A 5-inch quadcopter needs a lower plate that closes the clamp round its four arm roots and runs forward under the flight camera; 1,000 are made a year. Measured from the board stack's centre, y rearward, M3 screws pass up at (±14.6, −73), (±14.6, −26.5), (±25.7, −17.7), (±25.2, 25.3) and (±14.4, 28.1) mm, a key with an M3 pilot hole is located at the centre, and loose stack screws with 5.7 mm heads, on 30.5 or 20 mm squares above the plate, must be reachable with a 2 mm hex key but not fall out. Side frames stand on its nose between x = 11 and 17.5 each side, where their lips hang down in front of the plate from y = −76.8 forward, a soft holder snaps into an opening with corners (±5.8, −37), (±5.8, −32.8) and (±2.4, −31), the arms' undersides are 6 mm above the ground, screw heads are 1.65 mm high, and each arm applies up to 1.3 N·m.

Ground clearance limits the thickness. A 2.5 mm plate and 1.65 mm heads use 4.15 of the 6 mm under the arms and leave 1.85 mm. I use T700 twill carbon-fibre laminate, which is light and stiff, and routs, drills and chamfers in one set-up.

The outline follows the load. Lobes out to about x = 34 support the arm roots beyond their screws. Ahead of them the plate draws in to about 17 mm each side, then widens to 18.2 mm under the side frames' front feet, which end at 17.5.

All round holes are 3.2 mm. On the two stack squares that lets a 2 mm key through and holds back a 5.7 mm head. The centre hole takes a temporary screw that keeps the key in place while the arms go on. The holder's window has 1.3 mm corner radii, which a small cutter can make. The top edges are chamfered by 0.5 mm, which also leads the soft holder in.

The part in build123d (millimetres):

```python
"""Bottom plate."""

from build123d import *

PLATE_T = 2.5
PLATE_CHAMFER = 0.5
M3_CLEAR = 3.2
FRONT_NUT, REAR_NUT = (25.7, -17.7), (25.2, 25.3)
MID_POST = (14.4, 28.1)
CHEEK_SCREW_X = 14.6
CHEEK_TOE = (CHEEK_SCREW_X, -73)
CHEEK_HEEL = (CHEEK_SCREW_X, -26.5)
STACK, SMALL_STACK = 30.5, 20  # standard 30.5 and 20 mm board patterns, M3
WAIST_X = 22.3
ROOT_END_Y = 32
FRONT_WAIST = [(24.5, -8.2, 6), (WAIST_X, -4, 4)]
REAR_WAIST, ROOT_HEEL, ROOT_FLANK = (WAIST_X, 5, 5), (10, ROOT_END_Y, 3), (21.6, ROOT_END_Y, 2)
KEY_PILOT = (0, 0)  # an M3 screw through this hole holds the key on the bottom plate while the arms go on
LOBES = [(33.8, -13.6, 1), *FRONT_WAIST, REAR_WAIST, (34, 21.4, 1), (25.7, 35.5, 1), ROOT_FLANK]
BOTTOM_PLATE = [(3, -79.2, 4), (10.3, -76, 3), (18.2, -76, 1), (18.2, -58.5, 2), (16.9, -56.3, 2), (16.9, -36, 25), (20.5, -25.3, 5), (28.8, -26.9, 1),
                *LOBES, ROOT_HEEL, (6, 27, 3)]
BOTTOM_WINDOW = [(5.8, -37, 1.3), (5.8, -32.8, 1.3), (2.4, -31, 1.3)]  # under the capacitor holder


def outline(corners, plane=Plane.XY):
    """A face through corners (x, y) or (x, y, radius)."""
    points, radii = [c[:2] for c in corners], [c[2] if len(c) > 2 else 0 for c in corners]
    with BuildSketch(plane) as sketch:
        with BuildLine():
            if any(radii):
                FilletPolyline(*points, radius=radii, close=True)
            else:
                Polyline(*points, close=True)
        make_face()
    return sketch.sketch


def about_y(half):
    return half + [(-x, y, r) for x, y, r in reversed(half)]


def pair(*places):
    """Each place on the left and on the right."""
    return [(side * x, y) for x, y in places for side in (1, -1)]


def square(pitch, y=0):
    return pair((pitch / 2, y - pitch / 2), (pitch / 2, y + pitch / 2))


def plate(half, thickness, windows, holes):
    """A symmetric plate, chamfered round its upper edge and its windows; holes: {diameter: places}."""
    with BuildPart() as part:
        extrude(outline(about_y(half)), thickness)
        for window in windows:
            extrude(outline(about_y(window)), thickness, mode=Mode.SUBTRACT)
        chamfer(part.edges().group_by(Axis.Z)[-1], PLATE_CHAMFER)
        for d, places in holes.items():
            with Locations(*[(x, y, thickness) for x, y in places]):
                Hole(d / 2)
    return part.part


key_holes = square(STACK) + square(SMALL_STACK)  # a hex key reaches the stack screws' heads
holes = {M3_CLEAR: pair(CHEEK_TOE, CHEEK_HEEL, FRONT_NUT, REAR_NUT, MID_POST) + key_holes + [KEY_PILOT]}

result = plate(BOTTOM_PLATE, PLATE_T, [BOTTOM_WINDOW], holes)
```
